- Closes the oil room of a helical gear stage, carries the gear shaft's front bearing, and centres the stage on the worm box.
- Datum: the joint between stage and worm box, on the shaft's axis; z into the stage.
- Stage housing: 80 mm bore, 13 mm deep, with a chamfered mouth down to z = 4. Three M4 threads on 95 mm, in pockets 12.7 mm wide and 3.2 mm deep.
- Worm box: an 80 mm recess, 3.5 mm deep, for an IEC 80 B14 spigot. The two flanges must meet at z = 0.
- Bearing: 20 x 42 x 12 mm, at z = 6 to 18. The gear begins at z = 20.
- Shaft seal: 20 x 35 x 7 mm, at z = -3 to 4.
- The gear's thrust of 135 N can push the cover out; a stalled motor makes that about 380 N.
- Oil inside, filled for life. Yearly need: 10,000.

One outside diameter, 79.96 mm, does two jobs. Most of it sits in the stage housing, and the 3 mm that stand out are the spigot for the worm box. Both units are therefore centred by the same turned diameter.

The cover is die cast in A380, like a shallow dish with a hub, and then turned. The web is 4.5 mm thick and six ribs tie the hub to the rim. The bearing seat has a 4 mm wall and ends 2 mm short of the gear.

Thrust towards the worm box meets the step between the 42 mm bearing seat and the 35 mm seal seat. From there it goes to three ears with countersunk holes for M4 screws: 380 / 3 = 127 N each when the motor stalls. The ears lie 0.2 mm below the joint, so they can't hold the flanges apart.

An O-ring groove in the rim closes the oil room, and a 0.6 mm lead-in guides the seal.

The model, in FreeCAD:

```python
"""Helical cover."""

import math

import FreeCAD as App
import Part
from FreeCAD import Vector

STOCK = 0.5  # on the machined faces of die castings
PLAY = 0.04  # off the diameter of a spigot
LEAD_IN = 0.6  # at the mouth of a seal's seat
H42 = (42 + 0.01) / 2  # sliding seat of the ball bearing, H7
CLEAR = {3: 3.4, 4: 4.5, 5: 5.5, 6: 6.6, 8: 9}
B14_80 = (120, 100, 80, 3)
LID_DEEP = 13
FRONT_BEARING = 6
CARRIER_GROOVE = (B14_80[2] - 3.1, 6, 2.65)
EAR_CIRCLE = 95
EAR_WIDE = 11.5
EAR_SINK = 9
EAR_FACE = 0.2
EAR_SEAT = 3.2
EAR_ANGLES = (90, 210, 330)
DRAFT = math.tan(math.radians(3))


def turned(*profile):
    """A closed (r, z) profile revolved about z."""
    points = [Vector(r, 0, z) for r, z in profile]
    face = Part.Face(Part.makePolygon(points + points[:1]))
    return face.revolve(Vector(0, 0, 0), Vector(0, 0, 1), 360)


def rod(*profile):
    """All between the axis and an open (r, z) profile."""
    return turned((0, profile[0][1]), *profile, (0, profile[-1][1]))


def beyond(profile, way):
    """What a lathe tool takes off: all on one side of a profile, toward +z or -z."""
    far = way * 300
    return turned((profile[0][0], far), *profile, (profile[-1][0], far))


def mouth(r, z, way):
    """The lead-in of a bore that opens at z toward +z or -z, from inside to 1 beyond the face."""
    return [(r, z - way * LEAD_IN), (r + LEAD_IN + 1, z + way)]


def ring(inner, outer, z, long):
    return turned((inner / 2, z), (outer / 2, z), (outer / 2, z + long), (inner / 2, z + long))


def around(shape, angles):
    """Copies of a shape turned about z."""
    return [shape.rotated(Vector(0, 0, 0), Vector(0, 0, 1), angle) for angle in angles]


def ear_outline(z, inset):
    """The outline of an ear of the helical cover, on the x axis."""
    x, r = EAR_CIRCLE / 2, EAR_WIDE / 2 - inset
    back = x - 9.5 + inset
    a, b = Vector(x, -r, z), Vector(x, r, z)
    c, d = Vector(back, r, z), Vector(back, -r, z)
    return Part.Wire([
        Part.Arc(a, Vector(x + r, 0, z), b).toShape(),
        Part.LineSegment(b, c).toShape(),
        Part.LineSegment(c, d).toShape(),
        Part.LineSegment(d, a).toShape(),
    ])


def rib_outline(z, inset):
    """The outline of a rib, on the x axis."""
    x, y = 13 / 2 - inset, 3.5 / 2 - inset
    corners = [(-x, -y), (x, -y), (x, y), (-x, y), (-x, -y)]
    return Part.makePolygon([Vector(30.5 + u, v, z) for u, v in corners])


def drafted(outline, z, long):
    """A solid that rises from an outline at z and narrows with the draft."""
    return Part.makeLoft([outline(z, 0), outline(z + long, long * DRAFT)], True, True)


CARRIER_SEAL = (20, 35, 7)
CARRIER_R = (B14_80[2] - PLAY) / 2
CARRIER_END = LID_DEEP - 0.5
EAR_TIP = (EAR_CIRCLE + EAR_WIDE) / 2
CARRIER_OUT_CUT = [(35, CARRIER_END), (39.2, CARRIER_END), (CARRIER_R, CARRIER_END - 1.5), (CARRIER_R, EAR_SEAT), (EAR_TIP + 1, EAR_SEAT)]
CARRIER_SPIGOT_CUT = [(16, -B14_80[3]), (39.5, -B14_80[3]), (CARRIER_R, -2.5), (CARRIER_R, EAR_FACE), (EAR_TIP + 1, EAR_FACE)]
CARRIER_BORE_CUT = [(H42, 19), (H42, FRONT_BEARING), (CARRIER_SEAL[1] / 2, FRONT_BEARING), *mouth(CARRIER_SEAL[1] / 2, -B14_80[3], -1)]


def carrier_casting():
    """The cover of the helical stage: it slides into the housing, carries the front bearing, and its end is the IEC 80 spigot"""
    body = turned((16.9, -3.5), (40.5, -3.5), (40.7, EAR_FACE - STOCK), (40.4, LID_DEEP), (35.4, LID_DEEP), (35, 1.5), (25.5, 1.5), (25, 18),
                  (20.7, 18), (20.3, FRONT_BEARING + STOCK), (17.2, FRONT_BEARING + STOCK))
    ear = drafted(ear_outline, EAR_FACE - STOCK, EAR_SEAT - EAR_FACE + 2 * STOCK)
    rib = drafted(rib_outline, 1.5, 9)
    return body.multiFuse(around(ear, EAR_ANGLES) + around(rib, range(0, 360, 60))).removeSplitter()


def ear_hole():
    """The countersunk screw hole of an ear, on the x axis, sunk from below."""
    place = Vector(EAR_CIRCLE / 2, 0, EAR_FACE)
    r, sink = CLEAR[4] / 2, EAR_SINK / 2
    hole = Part.makeCylinder(r, EAR_SEAT, place)
    return hole.fuse(Part.makeCone(sink, r, sink - r, place))


carrier = carrier_casting()
for tool in [
    beyond(CARRIER_OUT_CUT, 1),
    beyond(CARRIER_SPIGOT_CUT, -1),
    rod(*CARRIER_BORE_CUT),
    ring(CARRIER_GROOVE[0], 90, *CARRIER_GROOVE[1:]),
    *around(ear_hole(), EAR_ANGLES),
]:
    carrier = carrier.cut(tool)

result = carrier.removeSplitter()
Part.show(result)
```
